A robot servo needs its output shaft and last gear wheel, 100,000 a year, for 1.78 N·m at the peak and 0.5 N·m for long, greased and indoors. Measured upward from the lower face of the lower bearing, the bearings are 5 × 9 × 3 at 0 and 6 × 10 × 3 at 16.7 mm; a 10-tooth pinion (module 0.6, 25°, shift +0.45) stands 11 mm away with teeth free from 7.3 to 13.6 mm, and is to be geared down 2.6:1 within a 17.1 mm round space. Neighbouring wheels leave 6.3 mm for the shaft at 3.8 to 4.8 mm and 6.8 mm at 13.6 to 16.2 mm, a potentiometer's 1.52 mm flat tab comes up to 0.9 mm, and the bracket arm fits a standard 25-tooth, 5.9 mm spline between 20.7 and 24.5 mm, held by an M3 screw. Cost matters.

Shaft, wheel and spline are one piece, so no joint has to carry the 1.78 N·m. Free-cutting brass keeps the turning, hobbing and broaching quick. The price is that the flanks bed in a little at the peak.

The wheel has 26 teeth and is 16.7 mm across. Its face is 5.8 mm, nearly all the height the pinion offers.

Each bearing seat is 0.01 mm under the bore, so the shaft slides in by hand. A 5.7 mm shoulder stands on the lower inner ring. A 6.5 mm collar ends 0.2 mm below the upper one and sets the end float. Both diameters pass the neighbouring wheels.

The spline's grooves are 90° Vs cut by a broach, which runs out into a 5.3 mm neck. Round the M3 thread that neck sees 68 MPa in torsion. Across the lower end a 1.5 mm slot, 0.02 mm tighter than the potentiometer's tab, turns it without play; bevelled edges guide the tab in.

The model, in build123d:

```python
"""Output gear."""

from functools import cache
from math import acos, cos, pi, radians, sin, tan
from typing import NamedTuple
from build123d import *

LEAD_IN = 0.3
DECK_Z = 24.5  # top of the lower bearing; this and the other heights up to COLLAR_TOP are from the servo's bottom face, 21.5 below the lower bearing's lower face


class Gear(NamedTuple):
    module: float
    teeth: int
    shift: float
    pressure_angle: float
    backlash: float
    topped: float  # off the diameter, where the tips would be too pointed or meet the mate's root fillets

    @property
    def tip_d(self):
        return self.module * (self.teeth + 2 + 2 * self.shift) - self.topped

    @property
    def root_d(self):
        return self.module * (self.teeth - 2.5 + 2 * self.shift)


def involute(angle):
    return tan(angle) - angle


def mesh(module, pinion_teeth, wheel_teeth, shift, centres, backlash, pressure_angle=20, pinion_share=0, topped=0, wheel_topped=0):
    """The wheel takes the shift that suits the centres. pinion_share: how much of the backlash comes off the pinion."""
    alpha, teeth = radians(pressure_angle), pinion_teeth + wheel_teeth
    working = acos(module * teeth / 2 * cos(alpha) / centres)
    wheel_shift = round(teeth * (involute(working) - involute(alpha)) / (2 * tan(alpha)) - shift, 3)
    return (Gear(module, pinion_teeth, shift, pressure_angle, backlash * pinion_share, topped),
            Gear(module, wheel_teeth, wheel_shift, pressure_angle, backlash * (1 - pinion_share), wheel_topped))


CENTRE_X = 11
SLOW_BACKLASH = 0.05
THIRD_PINION, OUTPUT_WHEEL = mesh(0.6, 10, 26, 0.45, CENTRE_X, SLOW_BACKLASH, pressure_angle=25, pinion_share=0.6, topped=0.14)
TOP_BUSH_Z = 37.9
BUSH_PROUD = 0.3
UPPER_BEARING, LOWER_BEARING = (6, 10, 3), (5, 9, 3)  # MR106 and MR95: bore, outside, width
UPPER_BEARING_Z, LOWER_BEARING_Z = TOP_BUSH_Z + BUSH_PROUD, DECK_Z - LOWER_BEARING[2]
SHAFT_PLAY = 0.01
OUTPUT_FLOAT = 0.2
OUTPUT_Z, OUTPUT_TOP = LOWER_BEARING_Z - 1, 46  # its lower end
OUTPUT_WHEEL_Z, OUTPUT_FACE = 28.9, 5.8
SHOULDER_D, COLLAR_D, COLLAR_TOP = 5.7, 6.5, UPPER_BEARING_Z - OUTPUT_FLOAT  # against the inner rings
SPLINE_TEETH, SPLINE_D, SPLINE_ROOT_D, SPLINE_ROOT_W, SPLINE_ANGLE = 25, 5.9, 5.4, 0.1, 90  # the standard 25T servo spline, with V grooves
SPLINE_L, SPLINE_CHAMFER = 3.8, 0.3
NECK_D, NECK_L = 5.3, 1.1  # the broach runs out here
HORN_THREAD, HORN_PITCH, HORN_THREAD_L, HORN_HOLE_L = 3, 0.5, 6, 7.5  # M3 for the horn's screw
SLOT_W, SLOT_DEPTH = 1.5, 2.2  # across the lower end; it drives the potentiometer


def level(z):
    return Plane.XY.offset(z)


def toothed(gear):
    """A spur gear's involute outline, with a tooth on +x."""
    alpha = radians(gear.pressure_angle)
    pitch_r, root_r, tip_r = gear.module * gear.teeth / 2, gear.root_d / 2, gear.tip_d / 2
    base_r = pitch_r * cos(alpha)
    thickness = gear.module * (pi / 2 + 2 * gear.shift * tan(alpha)) - gear.backlash
    half_tooth = lambda r: thickness / (2 * pitch_r) + involute(alpha) - involute(acos(min(base_r / r, 1)))
    polar = lambda r, angle: (r * cos(angle), r * sin(angle))
    foot_r, step = max(base_r, root_r), 2 * pi / gear.teeth
    radii = [foot_r + (tip_r - foot_r) * share for share in (0, 0.15, 0.4, 0.7, 1)]
    with BuildSketch() as sketch:
        with BuildLine():
            for tooth in (n * step for n in range(gear.teeth)):
                for side in (-1, 1):
                    Spline([polar(r, tooth + side * half_tooth(r)) for r in radii])
                    if foot_r > root_r:
                        Line([polar(r, tooth + side * half_tooth(foot_r)) for r in (root_r, foot_r)])
                ThreePointArc([polar(tip_r, tooth + side * half_tooth(tip_r)) for side in (-1, 0, 1)])
                ThreePointArc([polar(root_r, tooth + turn) for turn in (half_tooth(foot_r), step / 2, step - half_tooth(foot_r))])
        make_face()
    return sketch.sketch


def section(points):
    """Half the section of a turned piece, from (diameter, z) corners."""
    with BuildSketch(Plane.XZ) as sketch:
        with BuildLine():
            Polyline([(d / 2, z) for d, z in points], close=True)
        make_face()
    return sketch.sketch


def spline_groove(reach):
    """The corners of the spline's V groove on +x, from its root out to that radius."""
    root_r = SPLINE_ROOT_D / 2
    half = SPLINE_ROOT_W / 2 + (reach - root_r) * tan(radians(SPLINE_ANGLE / 2))
    return [(reach, -half), (root_r, -SPLINE_ROOT_W / 2), (root_r, SPLINE_ROOT_W / 2), (reach, half)]


@cache
def make_output_gear():
    """From its lower end, which is 1 mm below the lower bearing's lower face."""
    length, shoulder_z, wheel_z, collar_z = (z - OUTPUT_Z for z in (OUTPUT_TOP, DECK_Z, OUTPUT_WHEEL_Z, COLLAR_TOP))
    lower_d, upper_d, core_d = LOWER_BEARING[0] - SHAFT_PLAY, UPPER_BEARING[0] - SHAFT_PLAY, HORN_THREAD - HORN_PITCH
    spline_z, thread_z, hole_z = length - SPLINE_L, length - HORN_THREAD_L, length - HORN_HOLE_L
    neck_z = spline_z - NECK_L
    with BuildPart() as gear:
        revolve(section([(0, 0), (lower_d - 2 * LEAD_IN, 0), (lower_d, LEAD_IN), (lower_d, shoulder_z), (SHOULDER_D, shoulder_z), (SHOULDER_D, wheel_z), (COLLAR_D, wheel_z),
                         (COLLAR_D, collar_z), (upper_d, collar_z), (upper_d, neck_z - 0.3), (SPLINE_D, neck_z - 0.15), (SPLINE_D, neck_z), (NECK_D, neck_z), (NECK_D, spline_z),
                         (SPLINE_D, spline_z), (SPLINE_D, length - SPLINE_CHAMFER), (SPLINE_D - 2 * SPLINE_CHAMFER, length), (0, length)]))
        with BuildSketch(level(spline_z)):
            with PolarLocations(0, SPLINE_TEETH):
                Polygon(spline_groove(SPLINE_D / 2)[::-1], align=None)
        extrude(amount=SPLINE_L, mode=Mode.SUBTRACT)
        extrude(level(wheel_z) * toothed(OUTPUT_WHEEL), OUTPUT_FACE)
        with BuildSketch(Plane.YZ):
            Rectangle(SLOT_W, SLOT_DEPTH, align=(Align.CENTER, Align.MIN))
            Trapezoid(SLOT_W + 2 * LEAD_IN, LEAD_IN, 45, align=(Align.CENTER, Align.MIN))
        extrude(amount=lower_d, both=True, mode=Mode.SUBTRACT)
        revolve(section([(0, hole_z - 0.3 * core_d), (core_d, hole_z), (core_d, thread_z), (HORN_THREAD, thread_z), (HORN_THREAD, length), (0, length)]), mode=Mode.SUBTRACT)
    return gear.part


result = make_output_gear()
```
